A harvester head of about 2 t hangs between two legs and tips about a pivot at their lower ends; 120 legs a year are needed. Measured from the pivot, each leg holds a greased bush of 70 mm outside diameter, which two welded rings 12 mm thick help to seat over 54 mm, a 35 mm cylinder pin 90 mm behind and 672 mm above, and a buffer's pad on a line from 248 behind and 320 above to 193 behind and 251 above; its top is welded to a rear skin, whose inner face runs from 221 behind and 478 above to 193 behind and 722 above, and to a sloping shoulder that ends 48 behind and 707 above. At worst the pivot pulls down with 160 kN, while the cylinder pushes up on this leg's pin with 50 kN, outdoors and among branches.

The bush's 54 less two rings of 12 leaves a plate of 30. S355 is plasma cut, and the bush's seat and the pin's hole are finished after welding, when the frame has stopped moving.

The pivot lies well in front of the cylinder's pin and the rear skin, so the leg bends as well as pulls. The weakest place of its neck lies about 180 above the pivot. It is 116 wide there, and the load passes some 101 in front of its middle: 160,000 × 101 / (30 × 116² / 6) + 151,000 / 3,480 = 284 MPa, against 345. A radius of 250 in front leads the neck into the hub, which is 140 across.

A horn at the back gives the buffer's pad a straight edge to stand on, square to the blow. Grease reaches the bush through a 10 hole drilled in from the hub's rear rim. Two small holes in the neck screw the plate to the mill's table.

The part in OpenSCAD (millimetres):

```openscad
// Tilt leg, drawn from the side: x runs forward and y up, and the pivot lies at (0, 880).

$fn = 96;

EYE_PIN = 35;
MAIN_SEAT = 70;
NIPPLE = 10;
TOOLING = 6.6;  // holes by which wide plates are screwed to the mill's table
TILT = [0, 880];
LEG = 30;
TILT_SKIN = 10;
TILT_ANCHOR = [-90, 1552];
LEG_HUB = 70;
LEG_NIPPLE = 190;
HORN = [[-248, 1200], [-193, 1131]];
LEG_TOOLING = [[-70, 945], [-92, 1010]];

// A circle that an outline wraps round.
function lobe(at, r) = [at.x, at.y, 0, r];
function lobe_r(c) = len(c) == 4 ? c[3] : 0;

function polar(length, angle, about = [0, 0]) =
    [about.x + length * cos(angle), about.y + length * sin(angle)];

// Direction of the line that leaves a and reaches b, touching lobes on its left.
function way(a, b) =
    atan2(b.y - a.y, b.x - a.x)
    + asin((lobe_r(b) - lobe_r(a)) / norm([b.x - a.x, b.y - a.y]));

// Points of the arc that leaves p in the direction heading and ends at q.
function tangent_arc(p, heading, q) =
    let (chord = q - p,
         t = polar(1, heading),
         half = atan2(cross(t, chord), t * chord))
    [for (i = [0 : $fn])
        polar(norm(chord) * sin(half * i / $fn) / sin(half), heading + half * i / $fn, p)];

function corner_points(a, c, b) =
    len(c) == 2 ? [c] :
    let (before = way(a, c),
         after = way(c, b),
         back = c[2] * abs(tan((after - before) / 2)))
    tangent_arc(polar(lobe_r(c), before + 90, c) - polar(back, before),
                before,
                polar(lobe_r(c), after + 90, c) + polar(back, after));

// A face through clockwise corners [x, y], rounded corners [x, y, r] and lobes.
module outline(corners) {
    n = len(corners);
    polygon([for (k = [0 : n - 1])
        each corner_points(corners[(k + n - 1) % n], corners[k], corners[(k + 1) % n])]);
}

module holes(places, d) {
    for (place = places)
        translate(place) circle(d = d);
}

KNEE = [-200, 1630];
BROW = [-48, 1590];
GUARD = [-232, 1350];

// Where the inside of the tilt frame's rear plate lies at that height, below the knee.
function inner_skin(z) =
    let (run = GUARD - KNEE)
    [KNEE.x + (z - KNEE.y) * run.x / run.y + TILT_SKIN * norm(run) / abs(run.y), z];

lip = 3;  // the shoulder's inner edge lies on this one
heel = polar(28, LEG_NIPPLE - 90, polar(LEG_HUB, LEG_NIPPLE, TILT));

module leg() {
    difference() {
        linear_extrude(LEG)
            difference() {
                outline([
                    inner_skin(KNEE.y - 28),
                    [KNEE.x + 18, KNEE.y - lip - 5.3],
                    [BROW.x, BROW.y - lip + 0.02],
                    [-68, 1270, 1500],
                    [-36, 1000, 250],
                    lobe(TILT, LEG_HUB),
                    [heel.x, heel.y, 40],
                    [-108, 940, 60],
                    [-150, 1030, 600],
                    HORN[1],
                    HORN[0],
                    [-205, 1265, 40],
                    inner_skin(GUARD.y + 8)
                ]);
                holes([TILT], MAIN_SEAT);
                holes([TILT_ANCHOR], EYE_PIN);
                holes(LEG_TOOLING, TOOLING);
            }
        translate([TILT.x, TILT.y, LEG / 2])
            rotate([0, 90, LEG_NIPPLE])
                cylinder(d = NIPPLE, h = LEG_HUB + 1);
    }
}

leg();
```
